Six hips of a walking toy need an upper bearing, and the battery box, switch board and shells need a base above the mechanism; this part is both. Measured from the middle of the floor plate's underside (x right, y rearward, z up, mm), the hips' 4.7 mm top pins stand at x = ±50.2, y = -41.8, 1 and 45.5, with room between the hip roofs at z = 37.6 and the pin heads at z = 41, and may each push with 30 N; support comes from four 4.2 mm spigots at (±10.5, -54) and (±16.5, 47), shoulders at z = 12.2, each taking a 2.3 mm screw 9.5 mm long from above. It carries the box at z = 39.8, screwed at (7.45, -10) and (-7.45, 19), the board at z = 42.2, (±18.3, 73.3), and the shells at z = 46, (0, -42), (0, -24.5) and (0, 54), with head pegs at (±14, -38), z = 50, while a gear case fills x = ±12, y = 31 to 68 up to z = 36.4, the board's switch hangs down to z = 37.6 within x = ±6.5 from y = 74.1 rearward, and a driver must reach the belly shell's two screws from above at (±16.5, 65); 50,000 are needed a year.

The bearings lie more than 25 mm above the supports, so I make a flat deck with four tubes hanging from it, in one ABS moulding that parts under the deck.

The deck is 2 mm thick from z = 37.8. Six arms reach out to the hips and thicken to 3.1 mm, which fills the space between hip roof and pin head but for 0.3 mm of play. Their holes are 4.9 mm. Ribs 1.5 mm thick and 7.5 mm deep run under the arms and across the deck. They stop 10.5 mm short of each hip axis.

Each tube is a screw well with a floor 1.6 mm thick over its spigot, so a 9.5 mm screw does the work at the bottom of a deep hole. The wells have 1° of draft.

Posts rise to the shells' seats, and the two head posts end in 2.9 mm pegs. The box's screws bite in bosses that hang below the deck, leaving its top flat. Six windows open the deck between the ribs.

The part in CadQuery (millimetres):

```python
"""Top frame."""

import math
import cadquery as cq

DRAFT = 1.0
PIN_DRAFT = 0.6
ROOT_R, SMALL_R = 0.75, 0.4  # inside corners: half a wall, or a quarter at low ribs and beside screw heads
PLAY = 0.2  # on the diameter of a running fit
SLIP = 0.1  # on a fit that stands still
PILOT = 1.8
SCREW_HOLE = 2.6
BOSS = 5.6
LUG = 1.6
WORM_MODULE = 1.125
LEAD = math.pi * WORM_MODULE
WHEEL_X, WHEEL_Y = 17.6, (-8 * LEAD, 0, 8 * LEAD)
HIP_X = 50.2
HIP_Y = (-41.8, 1, 45.5)
FRAME_POSTS = [(s * x, y) for x, y in ((10.5, -54), (16.5, 47)) for s in (-1, 1)]
BELLY_POSTS = [(-16.5, 65), (16.5, 65)]
COVER_Z = 10.8
COVER_T = 1.4
SPIGOT_D, SPIGOT_TOP = 4.3, 13.3  # the socket over each spigot: its bore and its top
DECK_Z, DECK_T, DECK_TOP = 37.8, 2, 39.8
DECK = [(15.2, -59.5, 4), (15.4, -51, 4), (22, -45, 3), (22, 60, 5), (24, 66, 4), (22, 77, 4), (8.5, 79.5, 2), (8.5, 73, 1.5)]
DECK_WINDOWS = [(-15, 3, -21, -2.5), (-3, 15, 2.5, 26), (-11, 11, 31, 49.5), (-9.5, 9.5, 59, 69.5), (-9, -4.5, -47, -31), (4.5, 9, -47, -31)]
ARM_W, ARM_END, RIB_T, RIB_H = 8.6, 3.1, 1.5, 7.5
HEAD_PEGS, HEAD_SEAT = [(-14, -38), (14, -38)], 50
HEAD_SCREW, BACK_SCREWS, SHELL_SEAT = (0, -42), [(0, -24.5), (0, 54)], 46
CELL_PITCH = 14.9
BOX_Y = 10
BOX_SCREWS = [(CELL_PITCH / 2, BOX_Y - 20), (-CELL_PITCH / 2, BOX_Y + 9)]
BOARD_Y = 69.5
BOARD_Z = 42.2
BOARD_HOLES = [(-18.3, 3.8), (18.3, 3.8)]
TOP_PIN = (3.8, 4.7, 6.8, 1.4, 4)
LEGS = [(side, row) for side in (1, -1) for row in range(3)]  # side, row
WHEELS = [(side * WHEEL_X, WHEEL_Y[row]) for side, row in LEGS]
HIPS = [(side * HIP_X, HIP_Y[row]) for side, row in LEGS]


def outline(corners, z=0):
    """A closed wire at height z through the corners (x, y) or (x, y, radius)."""
    spots = [complex(*c[:2]) for c in corners]
    bends = []
    for k, here in enumerate(spots):
        before, after = spots[k - 1] - here, spots[(k + 1) % len(spots)] - here
        turn = after / before
        half = abs(math.atan2(turn.imag, turn.real)) / 2
        radius = corners[k][2] if len(corners[k]) > 2 else 0
        reach, a, b = radius / math.tan(half), before / abs(before), after / abs(after)
        bends.append((here + a * reach, here + (a + b) / abs(a + b) * radius * (1 / math.sin(half) - 1), here + b * reach) if radius else (here,) * 3)
    drawing = cq.Workplane("XY", origin=(0, 0, z)).moveTo(bends[-1][2].real, bends[-1][2].imag)
    for bend in bends:
        start, middle, end = [(p.real, p.imag) for p in bend]
        drawing = drawing.lineTo(*start)
        if start != end:
            drawing = drawing.threePointArc(middle, end)
    return drawing.close()


def mirrored(half):
    return half + [(-c[0], *c[1:]) for c in reversed(half) if c[0]]


def rectangle(x0, x1, y0, y1, radius=0):
    return [(x, y, radius) if radius else (x, y) for x, y in ((x0, y0), (x1, y0), (x1, y1), (x0, y1))]


def block(corners, z0, z1):
    """An outline raised from z0 to z1."""
    return outline(corners, z0).extrude(z1 - z0)


def post(at, d, z0, z1, draft=0.0):
    """A round post or core pin, d across at z0; it narrows toward z1 by the draft."""
    foot, height = cq.Vector(*at, min(z0, z1)), abs(z1 - z0)
    if not draft:
        return cq.Solid.makeCylinder(d / 2, height, foot)
    tip = d / 2 - height * math.tan(math.radians(draft))
    low, high = (d / 2, tip) if z0 < z1 else (tip, d / 2)
    return cq.Solid.makeCone(low, high, height, foot)


def peg(at, d, z0, z1):
    """A peg with a lead-in at its tip z1."""
    tip = z1 - math.copysign(0.35, z1 - z0)
    return [post(at, d, z0, tip), post(at, d, tip, z1, 35)]


def socket(at, d, z0, z1):
    """The hole for a peg, and the lead-in at its mouth z0."""
    return [post(at, d, z0, z1), post(at, d + 0.6, z0, z0 + math.copysign(0.45, z1 - z0), 35)]


def group(solids):
    return cq.Workplane().newObject(solids)


def inside_corners(body, where=lambda point: True):
    """The sharp inside edges of a body whose middle lies where asked."""
    solid = body.val()
    found = []
    for edge in body.edges().vals():
        middle = edge.positionAt(0.5)
        faces = edge.ancestors(solid, "Face").Faces()
        if len(faces) == 2 and where(middle):
            first, second = (face.normalAt(middle).normalized() for face in faces)
            # beside an inside edge, a step out of one face leads into the material behind the other
            if first.cross(second).Length > 0.3 and solid.isInside(middle + (first - second) * 0.005):
                found.append(edge)
    return body.newObject(found)


def pilot(at, z0, z1):
    """The cored hole for a thread-forming screw that enters at z0."""
    return post(at, PILOT + 0.07, z0, z1, PIN_DRAFT)


def arm_location(k):
    """At hip k; x points away from its wheel."""
    (x, y), (wheel_x, wheel_y) = HIPS[k], WHEELS[k]
    return cq.Location((x, y, 0), (0, 0, math.degrees(math.atan2(y - wheel_y, x - wheel_x))))


def well_width(d, z):
    """The width at height z of a well that is d across at its lower end."""
    return d + 2 * (z - COVER_Z - COVER_T) * math.tan(math.radians(DRAFT))


def well_tube(at):
    """A tube that hangs from the deck."""
    top = DECK_Z + 1
    return post(at, well_width(7.8, top), top, COVER_Z + COVER_T, DRAFT)


def well_bore(at):
    """The bore of the tube, with the edge of its floor rounded."""
    bore = post(at, well_width(5.3, DECK_TOP), DECK_TOP, SPIGOT_TOP + LUG, DRAFT)
    return cq.Workplane(obj=bore).faces("<Z").edges().fillet(SMALL_R).val()


def head_post_core(at):
    return post(at, 3.4, DECK_Z, HEAD_SEAT - 1.5, DRAFT)


def drafted(wire, by):
    """A solid from a wire down to the foot of the ribs, where the wire is moved outward."""
    foot = wire.offset2D(by, "intersection")[0].moved(cq.Location((0, 0, -RIB_H)))
    return cq.Solid.makeLoft([wire, foot], True)


def make_ribs():
    half = RIB_T / 2
    wires = [outline(rectangle(-math.dist(wheel, hip), -10.5, -half, half), DECK_Z).val().moved(arm_location(k))
             for k, (wheel, hip) in enumerate(zip(WHEELS, HIPS))]
    wires += [outline(rectangle(-WHEEL_X, WHEEL_X, y - half, y + half), DECK_Z).val() for y in WHEEL_Y]
    wires += [outline(rectangle(x - half, x + half, -44, 44), DECK_Z).val() for x in (-WHEEL_X, WHEEL_X)]
    wires += [cq.Wire.makeCircle(well_width(7.8, DECK_TOP) / 2, cq.Vector(*at, DECK_Z), cq.Vector(0, 0, 1)) for at in FRAME_POSTS[2:]]
    faces = [cq.Face.makeFromWires(wire) for wire in wires]
    plan = faces[0].fuse(*faces[1:]).clean().Faces()[0]
    plan = cq.Face.makeFromWires(plan.outerWire())
    plan = plan.fillet2D(ROOT_R, [v for v in plan.Vertices() if abs(v.X) < 30 and -40 < v.Y < 45])
    plan = plan.fillet2D(0.6, [v for v in plan.Vertices() if abs(v.X) > 30 or v.Y < -40])

    # the two closed rooms between the wheels
    x = WHEEL_X - half
    rooms = [outline(rectangle(-x, x, y0 + half, y1 - half, ROOT_R), DECK_Z).val() for y0, y1 in zip(WHEEL_Y, WHEEL_Y[1:])]
    lean = RIB_H * math.tan(math.radians(PIN_DRAFT))
    return cq.Workplane(obj=drafted(plan.outerWire(), -lean)).cut(group([drafted(room, lean) for room in rooms]))


def make_top_frame():
    # Holds the hips by their top pins, and carries battery box, board and shell
    bosses = [(at, DECK_TOP) for at in BOX_SCREWS] + [((x, BOARD_Y + y), BOARD_Z) for x, y in BOARD_HOLES]
    shell_screws = [HEAD_SCREW, *BACK_SCREWS]
    frame = block(mirrored(DECK), DECK_Z, DECK_TOP)
    for k, (wheel, hip) in enumerate(zip(WHEELS, HIPS)):
        length, end = math.dist(wheel, hip), ARM_W / 2
        plan = [(-length, -end - 1.5), (end, -end, end - 0.2), (end, end, end - 0.2), (-length, end + 1.5)]
        side = [(-length, DECK_Z), (end, DECK_Z), (end, DECK_Z + ARM_END), (-14, DECK_Z + ARM_END), (-18, DECK_TOP), (-length, DECK_TOP)]
        arm = block(plan, DECK_Z, DECK_Z + ARM_END).intersect(cq.Workplane("XZ").polyline(side).close().extrude(8, both=True))
        frame = frame.union(arm.val().moved(arm_location(k)))
        frame = frame.cut(group(socket(hip, TOP_PIN[1] + PLAY, DECK_Z + ARM_END, DECK_Z)))
    frame = inside_corners(frame).fillet(DECK_T)

    frame = frame.union(make_ribs())
    frame = frame.union(group([post(at, 6, DECK_TOP, HEAD_SEAT, DRAFT) for at in HEAD_PEGS]
                              + [post(at, BOSS, DECK_TOP, SHELL_SEAT, DRAFT) for at in shell_screws]))
    for at, top in bosses:
        frame = frame.union(group([post(at, BOSS, DECK_Z, top, DRAFT), post(at, BOSS, DECK_Z, top - 7, DRAFT)]))
    frame = inside_corners(frame).fillet(ROOT_R)

    frame = frame.union(group([well_tube(at) for at in FRAME_POSTS]))
    frame = inside_corners(frame, lambda p: p.y < 0).fillet(SMALL_R)  # the front wells stand close to the deck's edge
    for at in FRAME_POSTS:
        frame = frame.cut(group([well_bore(at), post(at, SCREW_HOLE, COVER_Z, 20), *socket(at, SPIGOT_D, COVER_Z + COVER_T, SPIGOT_TOP)]))
    for at in HEAD_PEGS:
        frame = frame.union(group(peg(at, 3 - SLIP, HEAD_SEAT, HEAD_SEAT + 3))).cut(group([head_post_core(at)]))
    frame = frame.cut(group([pilot(at, SHELL_SEAT, SHELL_SEAT - 7.2) for at in shell_screws]
                            + [post(at, PILOT, top, top - 7) for at, top in bosses]))
    frame = frame.cut(group([block(rectangle(*window, 2), DECK_Z, DECK_TOP).val() for window in DECK_WINDOWS]))
    return frame.cut(group([post(at, 5.5, DECK_Z, DECK_TOP) for at in BELLY_POSTS]))  # for the driver


result = make_top_frame()
```
